- Three hangers under the top plate of a sack gripper carry two guide rods for its side jaws.
- Datum: the plate's middle; heights below its upper face. The plate is 9.5 mm thick.
- Rods: 35 mm in diameter, at x = ±80, 270 down, held against sliding in every hanger.
- The middle hanger also carries the clamp cylinder: four M8 at ±23.25 about x = 0, 270 down.
- Another cylinder's drive passes through, within 62 of the middle and from 85 to 222 down.
- Two M10 screw heads, 16 across, sit under the plate at x = ±69.3, touching the middle hanger's face line.
- Load: 880 N of clamp, acting 215 below the rods, and a swinging 50 kg sack.
- Dusty. 900 a year.

The rods need three supports in line, and a cylinder has to work through them. I make each hanger a frame, not a solid wall: 12.7 mm S235, laser-cut, 230 wide and reaching 311 down, welded under the plate.

The window, 150 by 178, runs from 50 to 228 down and clears the moving drive all round. Under it stays a beam 83 mm deep, which holds the rods with at least 17 mm of steel round each bore. The bores are 35.2, so a rod passes all three once they have been welded on mandrels. An M6 set screw from the lower edge locks each rod.

Two slots, 26 wide and 32 deep, are cut into the top edge where the screw heads and a key must pass. Only the middle hanger needs them and the cylinder's four holes. All three get both, so there is one part to cut and none to mix up.

CAD program (FreeCAD, mm):

```python
"""Hanger."""

import math
import FreeCAD as App
import Part
from FreeCAD import Vector


def sin(angle):
    return math.sin(math.radians(angle))


def cos(angle):
    return math.cos(math.radians(angle))


def polar(length, angle, start=(0, 0)):
    return start[0] + length * cos(angle), start[1] + length * sin(angle)


def ring_of(count, pitch_circle, first=0):
    return [polar(pitch_circle / 2, first + 360 * k / count) for k in range(count)]


def corners(x, y):
    return [(i * x, j * y) for i in (-1, 1) for j in (-1, 1)]


PLATE_13 = 12.7
PLATE_10 = 9.53
CLEAR = {3: 3.4, 4: 4.5, 5: 5.5, 6: 6.6, 8: 9, 10: 11, 12: 13.5, 16: 17.5, 20: 22}
LEAD_IN = 1
FLANGE_SCREWS = ring_of(6, 160, 30)
GUIDE_X = 80
GUIDE_Z = -270
GUIDE_D = 35
GUIDE_PLAY = 0.2
CLAMP_SCREWS = corners(23.25, 23.25)
HANGER_HALF = 115
HANGER_FOOT = 41
HANGER_WINDOW = (150, 178, -139)
HANGER_RELIEF, HANGER_RELIEF_DEEP = 26, 32  # here the heads of two flange screws pass the middle hanger and its welds
Y = Vector(0, 1, 0)
Z = Vector(0, 0, 1)


def level(points, z):
    return [(x, y, z) for x, y in points]


def about(centre, points):
    return [(centre[0] + x, centre[1] + y) for x, y in points]


def holes(points, way, d, depth):
    """Plain or tapped holes, from the points into the work."""
    return [Part.makeCylinder(d / 2, depth, Vector(*p), way) for p in points]


def seat(point, way, d, depth):
    """A fitted bore with a 30 degree lead-in."""
    lead_in = Part.makeCone(d / 2 + LEAD_IN * sin(30) / cos(30), d / 2, LEAD_IN, Vector(*point), way)
    return holes([point], way, d, depth) + [lead_in]


def upright_edges(shape):
    return [e for e in shape.Edges if e.BoundBox.ZLength > PLATE_13 / 2]


def relief(x, y):
    """A round-ended slot, open at the top edge of the plate."""
    r = HANGER_RELIEF / 2
    end = y - HANGER_RELIEF_DEEP + r
    top = y + HANGER_RELIEF_DEEP
    left, right = Vector(x - r, end, 0), Vector(x + r, end, 0)
    arc = Part.Arc(left, Vector(x, end - r, 0), right).toShape()
    sides = Part.makePolygon([right, Vector(x + r, top, 0), Vector(x - r, top, 0), left])
    return Part.Face(Part.Wire([arc] + sides.Edges)).extrude(Z * PLATE_13)


GUIDES = [(side * GUIDE_X, GUIDE_Z) for side in (-1, 1)]

(wide, high, middle), low = HANGER_WINDOW, GUIDE_Z - HANGER_FOOT

piece = Part.makeBox(2 * HANGER_HALF, -PLATE_10 - low, PLATE_13, Vector(-HANGER_HALF, low, 0))
piece = piece.makeFillet(20, [e for e in upright_edges(piece) if e.CenterOfMass.y < low + 1])

window = Part.makeBox(wide, high, PLATE_13, Vector(-wide / 2, middle - high / 2, 0))
window = window.makeFillet(20, upright_edges(window))
piece = piece.cut(window)
for side in (-1, 1):
    piece = piece.cut(relief(side * FLANGE_SCREWS[0][0], -PLATE_10))

tools = []
for guide in GUIDES:
    tools += seat((*guide, PLATE_13), -Z, GUIDE_D + GUIDE_PLAY, PLATE_13)
tools += holes([(x, low, PLATE_13 / 2) for x, _ in GUIDES], Y, 6, HANGER_FOOT)
tools += holes(level(about((0, GUIDE_Z), CLAMP_SCREWS), PLATE_13), -Z, CLEAR[8], PLATE_13)
for tool in tools:
    piece = piece.cut(tool)

result = piece.removeSplitter()
Part.show(result)
```
